- Job: close a worm gear housing on an outdoor robot's camera head and hold the lower bearing of its output shaft.
- Datum: the worm wheel's middle plane; distances run down from it.
- Housing: bore 54 mm, ending in a flat face at 22, with three M3 threads on a 62 circle.
- Bearing 25 x 37 x 7, from 11 to 18.
- A circlip at 21 to 22.3 is fitted last, from below; it spreads to 34.2.
- Below sits an encoder, 38 in diameter, with M3 screws 46 apart. It needs 7 mm of a shaft that ends at 37.
- The unit stands on a plate with a 71 mm hole.
- Load: a 5 kg head hangs its weight on this bearing; 177 N sideways when the head is forced.
- 160 a year, greased inside.

This cover decides whether the shaft stands square, because the second bearing sits in it. Pilot and bearing seat are therefore turned from 6061 bar in one chucking. The pilot is 53.96 in diameter and 11 long, so it reaches right to the bearing's inner face and backs the whole seat.

The head's weight, about 50 N, comes down through the bearing's outer ring. A lip 2 mm thick with a 34 mm hole carries it. Below the lip the bore opens again to 37, so the circlip, spread to 34.2, and its pliers have room.

The flange is 70 in diameter, which drops through the plate's 71 hole, and 6 mm thick. Its lower face lies at 28, so the encoder ends at 35, still on the shaft. Three clearance holes match the housing. Two blind M3 threads for the encoder run 6 mm deep into the thick part beside the bore.

The part in FreeCAD (millimetres):

```python
"""Gear cover."""

import math
import FreeCAD as App
import Part
from FreeCAD import Vector

PITCH = {3: 0.5}
CLEAR = {3: 3.4}
FIT = 0.04  # play of a pilot
PRESS = 0.02  # interference of keys, pins and small bearings
LEAD_IN = 0.5


def sin(degrees):
    return math.sin(math.radians(degrees))


def cos(degrees):
    return math.cos(math.radians(degrees))


def tan(degrees):
    return math.tan(math.radians(degrees))


def ring_of(pcd, count, start=0):
    return [(pcd / 2 * cos(start + 360 * k / count), pcd / 2 * sin(start + 360 * k / count)) for k in range(count)]


def passing(m, level, at, depth):
    return [Part.makeCylinder(CLEAR[m] / 2, depth, Vector(x, y, level)) for x, y in at]


def tapped(m, level, at, depth):
    d = m - PITCH[m]
    drilled = depth + 3 * PITCH[m]
    tools = []
    for x, y in at:
        tools.append(Part.makeCylinder(d / 2, drilled, Vector(x, y, level)))
        tools.append(Part.makeCylinder(m / 2, depth, Vector(x, y, level)))
        tools.append(Part.makeCone(d / 2, 0, d / 2 / tan(59), Vector(x, y, level + drilled)))
    return tools


def steps(start, *runs, hollow=False, edge=LEAD_IN):
    """A turned contour of (diameter, z), from start through runs of (diameter, end z), with its outer edges chamfered."""
    sense, points = -1 if hollow else 1, []
    for k, (d, end) in enumerate(runs):
        for z, way, other in ((runs[k - 1][1] if k else start, 1, k - 1), (end, -1, k + 1)):
            drop = sense * (d - runs[other][0]) / 2 if 0 <= other < len(runs) else 9
            c = min(edge, drop / 2)
            points += [(d - 2 * sense * c, z), (d, z + way * c)][::way] if c >= 0.15 else [(d, z)]
    return points


def turned(outside, inside):
    """Revolves the contours about z."""
    points = [Vector(d / 2, 0, z) for d, z in inside + outside[::-1]]
    face = Part.Face(Part.makePolygon(points + points[:1]))
    return face.revolve(Vector(0, 0, 0), Vector(0, 0, 1), 360)


HEAD_BEARING = (25, 37, 7)
GEAR_HALF = 22
GEAR_ROOM = 54
GEAR_SEAT = 11
GEAR_LIP = 34
COVER_FACE = -28
GEAR_COVER_SCREWS = ring_of(62, 3, 30)
GEAR_COVER_D, CLIP_ROOM = 70, 37  # a DIN 471 circlip 25 spreads to 34.2
GEAR_COVER_OUTSIDE = steps(COVER_FACE, (GEAR_COVER_D, -GEAR_HALF), (GEAR_ROOM - FIT, -GEAR_SEAT))
GEAR_COVER_INSIDE = steps(COVER_FACE, (CLIP_ROOM, -GEAR_SEAT - HEAD_BEARING[2] - 2), (GEAR_LIP, -GEAR_SEAT - HEAD_BEARING[2]), (HEAD_BEARING[1] - PRESS, -GEAR_SEAT), hollow=True)
HEAD_ENCODER_EARS = [(-23, 0), (23, 0)]
GEAR_COVER_HOLES = passing(3, COVER_FACE, GEAR_COVER_SCREWS, -GEAR_HALF - COVER_FACE) + tapped(3, COVER_FACE, HEAD_ENCODER_EARS, 6)

piece = turned(GEAR_COVER_OUTSIDE, GEAR_COVER_INSIDE)
for hole in GEAR_COVER_HOLES:
    piece = piece.cut(hole)

result = piece.removeSplitter()
Part.show(result)
```
